Gas and electrical equipment, about 4 kg in all, is to be built up on the bench and then put into its box in one piece. This part carries it.

Origin: middle of the box's back wall; (across, up) in mm.

- Four M4 posts, 10 high, at (-250, ±172) and (172, ±172).
- Keep clear: wall fittings around (-215, -40) and (-215, -66), up to 16 in radius; others from 187 across, but for one flange, 3 high, that reaches in to 179. Inside height 402, but the lips of the front opening leave only 375, and two posts under the box's top end 186 up.
- M4 fixings, blind from the front: (-107, -98.2), (-63, -98.2), (41.7, -74.5), (129.7, -74.5), (-240, 78.5), (-140, 78.5), (-212.5, 167.5), (-62.5, 167.5), (105, -145), (137, -172), (105, -117), (137, -144).
- Circuit boards on M3 standoffs: centre (80, 118.5), holes ±75 and 0 by ±45; centre (-185, -131.5), holes ±35 by ±22.5.
- M4 earth stud at (-212, -4.5).
- 300 a year, dry cleanroom air.

Everything is screwed on from the front while the back is out of reach, so the threads must stay in the part. I press nuts, standoffs and a stud into a sheet. That wants a metal soft enough to flow around them: 5052 aluminium, 2 mm thick. It needs no coating indoors, and bare metal also gives the earth stud good contact.

The part stays flat. It hangs on four posts near its corners, and the equipment's weight acts mostly in its own plane. Laser cutting places all the holes in one step: 5.4 for the M4 nuts, 4.2 for the standoffs, 4 for the stud and 4.5 for the post screws.

The outline is 442 x 365, from -260 to 182 across, so it stops 5 short of the wall fittings on the right. The one flange that reaches behind its edge is 7 clear of it. On the way in, the height leaves 5 at each lip of the front opening and just under 4 below the two posts. On the left a notch, 65 deep and 76 high, passes around the two gas lines. The panel can then go straight in over fittings that are already in the wall. Corners are rounded to 3.

The part in CadQuery (millimetres):

```python
"""Panel. Its front face is z = 0, 12 in front of the box's back wall; x runs across and y up from the wall's middle.
Absolute heights below, such as GAS_Z, are over the floor; BOX_MID, the height of the wall's middle, is taken off them."""

import cadquery as cq

DECK_Z = 890
SEAL_T = 0.7
GLAND_L = 36
BOX_Z, BOX_H = DECK_Z + 4, 405
BOX_MID = BOX_Z + BOX_H / 2
GAS_Z = 1031
FEED_Z = 1057
PANEL_T = 2
PANEL_YS, PANEL_H, PANEL_NOTCH = (-260, 182), 365, (65, 76)
PANEL_SCREWS = [(y, BOX_MID + s * 172) for y in (-250, 172) for s in (-1, 1)]  # across, height over the floor
MFC_L = 124
MFC_AXIS = 12.7
MFC_Y = -85
SHELF_SCREW_PITCH, SHELF_SCREW_DROP = 44, 20
GLAND_IN = 3
MANIFOLD_SCREW_YS, MANIFOLD_SCREW_Z = (31, 119), -9
LINE_SENSORS = [(121, 938), (121, 966)]
SENSOR_HOLES = [(-16, 13.5), (16, -13.5)]
SHELF_Z = GAS_Z - MFC_AXIS
BEAD_YS = (MFC_Y - MFC_L / 2 - SEAL_T, MFC_Y + MFC_L / 2 + SEAL_T)  # where the gas fittings seal, at the flow controller's two ends
MANIFOLD_Y = BEAD_YS[1] + GLAND_L - GLAND_IN
DIN_Y = -190
DIN_Z = 1175
DIN_SCREW_PITCH = 100
DUCT = (-137.5, 1264)
DUCT_SCREW_PITCH = 150
BOARD_MARGIN = 5
CONTROL_BOARD, CONTROL_SIZE = (80, 1215), (160, 100)
READER_BOARD, READER_SIZE = (-185, 965), (80, 55)
PANEL_EARTH = (-212, 1092)
SIDES = (-1, 1)


def pair(x, y):
    """Two places, at -y and at y."""
    return [(x, -y), (x, y)]


def corners(middle, size, margin=0):
    return [(middle[0] + a * (size[0] / 2 - margin), middle[1] + b * (size[1] / 2 - margin)) for a in SIDES for b in SIDES]


SHELF_SCREWS = [(MFC_Y + s * SHELF_SCREW_PITCH / 2, SHELF_Z - SHELF_SCREW_DROP) for s in SIDES]
MANIFOLD_SCREWS = [(MANIFOLD_Y + y, GAS_Z + MANIFOLD_SCREW_Z) for y in MANIFOLD_SCREW_YS]
DIN_SCREWS = [(DIN_Y + s * DIN_SCREW_PITCH / 2, DIN_Z) for s in SIDES]
DUCT_SCREWS = [(DUCT[0] + s * DUCT_SCREW_PITCH / 2, DUCT[1]) for s in SIDES]
SENSOR_SCREWS = [(y + u, z + v) for y, z in LINE_SENSORS for u, v in SENSOR_HOLES]
PANEL_NUTS = SHELF_SCREWS + MANIFOLD_SCREWS + DIN_SCREWS + DUCT_SCREWS + SENSOR_SCREWS
CONTROL_HOLES = corners((0, 0), CONTROL_SIZE, BOARD_MARGIN) + pair(0, CONTROL_SIZE[1] / 2 - BOARD_MARGIN)
READER_HOLES = corners((0, 0), READER_SIZE, BOARD_MARGIN)
BOARD_SCREWS = [(y + u, z + v) for (y, z), holes in ((CONTROL_BOARD, CONTROL_HOLES), (READER_BOARD, READER_HOLES)) for u, v in holes]

panel = (
    cq.Workplane("XY")
    .moveTo(sum(PANEL_YS) / 2, 0)
    .rect(PANEL_YS[1] - PANEL_YS[0], PANEL_H)
    .extrude(-PANEL_T)
)
notch = (
    cq.Workplane("XY")
    .moveTo(PANEL_YS[0], (GAS_Z + FEED_Z) / 2 - BOX_MID)
    .rect(2 * PANEL_NOTCH[0], PANEL_NOTCH[1])
    .extrude(-PANEL_T)
)
panel = panel.cut(notch)  # the two gas lines pass here
panel = panel.edges("|Z").fillet(3)
for places, d in ((PANEL_SCREWS, 4.5), (PANEL_NUTS, 5.4), (BOARD_SCREWS, 4.2), ([PANEL_EARTH], 4)):
    panel = (
        panel.faces(">Z")
        .workplane(origin=(0, 0, 0))
        .pushPoints([(y, z - BOX_MID) for y, z in places])
        .hole(d)
    )

result = panel
```
